The pull of a lifting suit crosses the wearer's right shoulder in a woven strap, 50 mm wide and 1 mm thick. Design what goes between that strap and the shoulder.

Positions are given from the body's middle and the floor. At the back the strap starts at a buckle's bar, about 108 mm out and 1,340 mm high. It goes over the shoulder 140 mm out, where the vest is 1,440 mm high. It comes down the chest to a ladder lock, whose lower bar is 143 mm out and 1,292 mm high. The path isn't straight when it is laid flat.

The strap pulls 80 N in a deep squat, hundreds of times a day, and 358 N when the wearer leans on the suit. Your piece is sewn to the vest under it and gets sweaty. Build rate: 20 a year.

What hurts on a shoulder is the edge of a loaded strap. I make the pad 60 mm wide, so that it stands out 5 mm on each side of the strap, and 5 mm thick. EVA foam with a knit face is soft and can be sewn straight to the vest.

The pad starts 8 mm above the back buckle's bar, so that it adds no height under the buckle. In front it runs on to 12 mm below the ladder lock's lower bar, because there the lock would otherwise press on the chest.

Between its ends it follows the strap's path, with soft folds over the shoulder. That path bends on the flat, so a straight strip of foam would pucker. I have the curved outline laser-cut from sheet.

The part in CadQuery (millimetres):

```python
"""Right shoulder pad."""

import math
import cadquery as cq

SPINE_Y = 131                                # yoke, ring and guide hang in this plane, from the shoulder blades to the seat, clear of the belt
VEST_BODY = [(1060, 150, -106, 102, 2.6), (1270, 172, -128, 118, 2.6)]
VEST_CHEST = [VEST_BODY[1], (1400, 215, -92, 106, 2.6)]
VEST_YOKE = [VEST_CHEST[1], (1478, 68, -34, 76, 2.2)]
BELT = [(965, 160, -108, 111, 2.6), VEST_BODY[0]]
WEB, KNIT, TAPE = 1, 0.5, 0.5                # webbing; the vest's knit; thin tape and ripstop
BELT_T = 2
PAD_T = 5
MEDIUM = 25
PAD_W = 60
PLY = WEB + 0.1                              # from one layer of webbing to the next
MEDIUM_LAP = 54
BACK_TAIL = 86
CHEST_BAND_Z = 1180
BINDING_W = 12
STAY_BEARINGS, STAY_LAP = (15, -15), 44      # where a stay meets the belt, on the lower back's axis, and crosses the chest band; its length on the belt
LOCK_SPAN = 15
BUCKLE_SPAN = 62
BUCKLE_AT, CHEST_LOCK_AT = (74, 1288), (143, 1292)                   # x and z of the ladders' bars
EYELET_Z = 1160
ADJUSTER_T = 4
CABLE_SLOT_Y = 15
DOUBLER_T = 1.5


def between(rows, z):
    """The section at height z, on the straight line between its neighbours."""
    a, b = next((pair for pair in zip(rows, rows[1:]) if z <= pair[1][0]), rows[-2:])
    return tuple(u + (v - u) * (z - a[0]) / (b[0] - a[0]) for u, v in zip(a, b))


def rim(row, bearing):
    """The point of a section that faces toward the bearing."""
    z, a, y0, y1, n = row
    q, b = n / (n - 1), (y1 - y0) / 2
    c, s = a * math.cos(math.radians(bearing)), b * math.sin(math.radians(bearing))
    reach = (abs(c) ** q + abs(s) ** q) ** (1 / q)
    return cq.Vector(math.copysign(a * (abs(c) / reach) ** (q - 1), c), (y0 + y1) / 2 + math.copysign(b * (abs(s) / reach) ** (q - 1), s), z)


def skin(rows, bearing, z, lift=0.0):
    """The plane that touches the body at that bearing and height: x runs round it, y up, z outward."""
    a, b = next((pair for pair in zip(rows, rows[1:]) if z <= pair[1][0]), rows[-2:])
    p, q = rim(a, bearing), rim(b, bearing)
    across = cq.Vector(-math.sin(math.radians(bearing)), math.cos(math.radians(bearing)), 0)
    return at(cq.Plane(p + (q - p) * ((z - p.z) / (q.z - p.z)), across, across.cross(q - p)), h=lift)


def at(pad, x=0.0, y=0.0, h=0.0, turn=0.0, tip=0.0):
    """A plane beside another: shifted in it, turned about its normal, then tipped about its x."""
    turn, tip = math.radians(turn), math.radians(tip)
    x_dir = pad.xDir * math.cos(turn) + pad.yDir * math.sin(turn)
    y_dir = pad.yDir * math.cos(turn) - pad.xDir * math.sin(turn)
    return cq.Plane(pad.origin + pad.xDir * x + pad.yDir * y + pad.zDir * h, x_dir, pad.zDir * math.cos(tip) - y_dir * math.sin(tip))


def aimed(pad, target):
    return cq.Plane(pad.origin, (target - pad.origin).cross(pad.zDir), pad.zDir)


def flipped(v):
    return cq.Vector(-v.x, v.y, v.z)


def meet(*planes):
    a, b, c = (p.zDir for p in planes)
    u, v, w = (p.zDir.dot(p.origin) for p in planes)
    return (b.cross(c) * u + c.cross(a) * v + a.cross(b) * w) / a.dot(b.cross(c))


def along(pad, *spots):
    """Stations of a strap on a plane, each (y, height)."""
    return [(at(pad, 0, y, h).origin, pad.xDir) for y, h in spots]


def crease(a, b, cut):
    """The station where a strap passes from one plane to the next."""
    return [(meet(a, b, cut), a.zDir.cross(b.zDir).normalized())]


def span(start, end, *over, count=3):
    """Stations of a strap that runs freely from one plane to another, over those between."""
    keys = [start, *over, end]
    line = cq.Edge.makeSpline([k.origin for k in keys], tangents=[start.yDir, end.yDir])
    marks, chords = [0], 0.0                 # the spline's parameter is the length of its chords
    for a, b in zip(keys, over):
        chords += (b.origin - a.origin).Length
        marks.append(line.trim(0, chords).Length() / line.Length())
    marks.append(1)
    normals = [(m, *k.zDir.toTuple()) for m, k in zip(marks, keys)]
    return [(line.positionAt(i / count), line.tangentAt(i / count).cross(cq.Vector(*between(normals, i / count)[1:])).normalized()) for i in range(count + 1)]


def strap(stations, width):
    """Rungs of webbing through its stations. Where it twists between two, it folds along the diagonal that bulges outward."""
    spots, rungs = [s[0] for s in stations], []
    for k, (p, across) in enumerate(stations):
        runs = [(b - a).normalized() for a, b in zip(spots[max(k - 1, 0):k + 1], spots[max(k - 1, 0) + 1:k + 2])]
        half = across * (width / 2 * len(runs) / sum(across.cross(r).Length for r in runs))
        if rungs:
            q, before = spots[k - 1], (rungs[-1][1] - rungs[-1][0]) / 2
            half = half if half.dot(before) > 0 else -half
            twist = before.cross(p - q).normalized().dot(half)
            if abs(twist) > 1e-6:
                way = 1.7 if twist > 0 else -1.7
                a, b = q - before * way, p + half * way
                rungs.append(tuple((a + b) / 2 + (b - a) * (s / way / 2) for s in (-1, 1)))
        rungs.append((p - half, p + half))
    return rungs


def polar(length, angle):
    return complex(length * math.cos(angle), length * math.sin(angle))


def straightened(stations):
    """Each station moved along its fold, to where the strap unrolls in one straight line; the ends stay, and are cut square."""
    spots, folds, flat, angles = [s[0] for s in stations], [stations[0][1]], [0j], [0.0]
    for a, b, (_, fold) in zip(spots, spots[1:], stations[1:]):
        way = (b - a).normalized()
        folds.append(fold if fold.dot(folds[-1]) > 0 else -fold)
        heading = angles[-1] + math.acos(way.dot(folds[-2]))
        flat.append(flat[-1] + polar((b - a).Length, heading))
        angles.append(heading - math.acos(way.dot(folds[-1])))
    spots = [p - fold * ((z / flat[-1]).imag / (polar(1, angle) / flat[-1]).imag) for p, fold, z, angle in zip(spots, folds, flat, angles)]
    for end, beside in ((0, 1), (-1, -2)):
        way = (spots[beside] - spots[end]).normalized()
        folds[end] = (folds[end] - way * way.dot(folds[end])).normalized()
    return list(zip(spots, folds))


def taut(stations, width):
    """Webbing folds and twists, but doesn't curve on the flat: its run between two ends, with the folds of its twists."""
    for _ in range(8):
        laid_out = [((a + b) / 2, (b - a).normalized()) for a, b in strap(stations, width)]
        run = straightened(laid_out)
        stations = [new for new, old in zip(run, laid_out) if any((old[0] - p).Length < 1e-6 for p, _ in stations)]
    return run


def backward(run):
    return [(p, -fold) for p, fold in run[::-1]]


def round_bar(leg, crown, width):
    """One strap from the wearer's left to his right: it comes along one face of a bar, and leaves along the other. leg(-1) and leg(1) are its two halves, both drawn on the left."""
    left, right = (taut([*leg(way), (crown.origin, crown.xDir)], width)[:-1] for way in (-1, 1))
    return straightened([*left, *((flipped(p), flipped(fold)) for p, fold in right[::-1])])


def leaving(run, back=0.0):
    """The plane of a run so far before its end, with y along it."""
    for (b, fold), (a, _) in zip(run[::-1], run[-2::-1]):
        way = (b - a).normalized()
        if back < (b - a).Length:
            return cq.Plane(b - way * back, way.cross(fold.cross(way)), fold.cross(way))
        back -= (b - a).Length


def pattern(rungs, thickness, ease=12.0):
    """Rounds each rung into a fold as soft as its neighbours allow, and follows the cloth's two edges through the folds."""
    normals = [(b - a + d - c).cross(c + d - a - b).normalized() for (a, b), (c, d) in zip(rungs, rungs[1:])]
    runs = [[(*rungs[0], normals[0])]]
    for k in range(1, len(rungs) - 1):
        (left, right), before, after = rungs[k], normals[k - 1], normals[k]
        axis = (right - left).normalized()
        angle = math.atan2(before.cross(after).dot(axis), before.dot(after))
        if abs(angle) < 1e-6:
            runs[-1].append((left, right, before))
            runs.append([(left, right, after)])
            continue
        edges = [[rungs[k + way][s] - rungs[k][s] for s in (0, 1)] for way in (-1, 1)]
        room = min((axis.cross(e).Length - 1.1 * thickness) / 2 for pair in edges for e in pair)
        setback = min(room, ease, 400 * math.tan(abs(angle) / 2))
        radius = setback / math.tan(abs(angle) / 2)
        inward = math.copysign(radius, angle)
        centre = left - before.cross(axis) * setback + before * inward
        drift = [[axis.dot(e) * setback / axis.cross(e).Length for e in pair] for pair in edges]
        bend = []
        for f in (0, 0.25, 0.5, 0.75, 1):
            normal = before * math.cos(f * angle) + axis.cross(before) * math.sin(f * angle)
            bend.append((*(centre - normal * inward + axis * (s * (right - left).Length + drift[0][s] * (1 - f) ** 2 + drift[1][s] * f * f) for s in (0, 1)), normal))
        runs[-1].append(bend[0])
        runs += [bend, [bend[-1]]]
    runs[-1].append((*rungs[-1], normals[-1]))
    return runs


def polygon_face(points):
    return cq.Face.makeFromWires(cq.Wire.makePolygon(points, close=True))


def corners(left, right, n, thickness):
    lift = n * (thickness / 2)
    return [left - lift, right - lift, right + lift, left + lift]


def draped(runs, thickness):
    """The solid of a pattern: flats and rolled folds of one thickness."""
    faces = [polygon_face(corners(*row, thickness)) for row in (runs[0][0], runs[-1][-1])]
    for run in runs:
        rails = list(zip(*(corners(*row, thickness) for row in run)))
        if len(run) == 2:
            faces += [polygon_face([*a, *b[::-1]]) for a, b in zip(rails, rails[1:] + rails[:1])]
        else:
            rails = [cq.Edge.makeSpline(list(r), parameters=[float(i) for i in range(len(r))]) for r in rails]
            faces += [cq.Face.makeRuledSurface(a, b) for a, b in zip(rails, rails[1:] + rails[:1])]
    return cq.Solid.makeSolid(cq.Shell.makeShell(faces))


def cloth(rungs, thickness, ease=12.0, mirrored=False):
    """A cloth piece as worn."""
    if mirrored:
        rungs = [tuple(flipped(p) for p in rung[::-1]) for rung in rungs]
    return cq.Workplane(obj=draped(pattern(rungs, thickness, ease), thickness).clean())


BAND_IN = [(CHEST_BAND_Z + way * MEDIUM / 2, *between(VEST_BODY, CHEST_BAND_Z + MEDIUM / 2)[1:]) for way in (-1, 1)]
ON_BAND = KNIT / 2 + TAPE + WEB / 2
ON_BELT = BELT_T + WEB / 2
ON_PAD = KNIT / 2 + PAD_T + WEB / 2
SHOULDER_WAY = [(VEST_CHEST, 75), (VEST_YOKE, 60), (VEST_YOKE, 0), (VEST_YOKE, -45), (VEST_CHEST, -60)]
SHOULDER_X = [140, 144, 140, 128]


def shoulder_planes(lift):
    return [skin(rows, bearing, rows[0][0], lift) for rows, bearing in SHOULDER_WAY]


def over_shoulder(lift):
    planes = shoulder_planes(lift)
    return [s for a, b, x in zip(planes, planes[1:], SHOULDER_X) for s in crease(a, b, cq.Plane.YZ(origin=(x, 0, 0)))]


def spot(plane, x, z):
    return cq.Plane(meet(plane, cq.Plane.YZ(origin=(x, 0, 0)), cq.Plane.XY(origin=(0, 0, z))), plane.xDir, plane.zDir)


YOKE = cq.Plane((0, SPINE_Y, EYELET_Z), (-1, 0, 0), (0, 1, 0))                                          # the middle of the adjuster


def back_cable_run():
    """From the left buckle's ladder down through the adjuster's head, and up to the right one's."""
    fold, corner = CABLE_SLOT_Y + 0.3, 1.7
    ladder = aimed(spot(shoulder_planes(ON_PAD + PLY)[0], *BUCKLE_AT), at(YOKE, 0, fold).origin)

    def leg(way):
        h = -way * (ADJUSTER_T / 2 + DOUBLER_T - WEB / 2 - 0.1)
        slant = aimed(at(YOKE, -17, fold + 25, h), at(YOKE, 0, fold, h).origin)
        return [*along(ladder, (0, 0), (BACK_TAIL + 2, 0)), *along(slant, (0, 0)), *along(YOKE, (fold + corner, h), (fold, h + way * corner))]
    return round_bar(leg, at(YOKE, 0, fold), MEDIUM)


def buckle():
    """The left one, at the plug's ladder; y points up to the shoulder."""
    return leaving(backward(back_cable_run()))


def stay_run():
    """From the belt's left side up over the chest band, and round the ribs to the ladder lock."""
    foot = skin(BELT, STAY_BEARINGS[0], BELT[1][0] - BINDING_W - 12, ON_BELT)
    ribs = skin(BAND_IN, STAY_BEARINGS[1], CHEST_BAND_Z, ON_BAND + WEB)
    lock = spot(shoulder_planes(ON_PAD + PLY)[-1], *CHEST_LOCK_AT)
    waist, chest = skin(VEST_BODY, 0, 1105, 5), skin(VEST_BODY, -37, 1238, 7)
    foot, ribs, lock = aimed(foot, waist.origin), aimed(ribs, ribs.origin + chest.origin - waist.origin), at(aimed(lock, chest.origin), turn=180)
    off_belt, off_band = at(foot, tip=9), at(ribs, 0, 17, tip=9)
    return taut([*along(foot, (-STAY_LAP, 0), (0, 0)), *span(at(off_belt, 0, 36), at(ribs, 0, -24), waist, count=2), *along(off_band, (0, 0)),
                 *span(at(off_band, 0, 34), at(lock, 0, -24), count=1), *along(lock, (0, 0))], MEDIUM)


def chest_lock():
    return leaving(stay_run())


def shoulder_line(lift, past):
    """Stations over the left shoulder, from the buckle's socket to so far above the ladder lock's bar."""
    drop = lift - ON_PAD - PLY
    return [*along(buckle(), (BUCKLE_SPAN + 8, drop)), *over_shoulder(lift), *along(chest_lock(), (LOCK_SPAN + MEDIUM_LAP - 8, drop), (past, drop))]


mirrored = True

result = cloth(strap(shoulder_line(ON_PAD - PAD_T / 2 - WEB / 2, -12), PAD_W), PAD_T, 10, mirrored=mirrored)
```
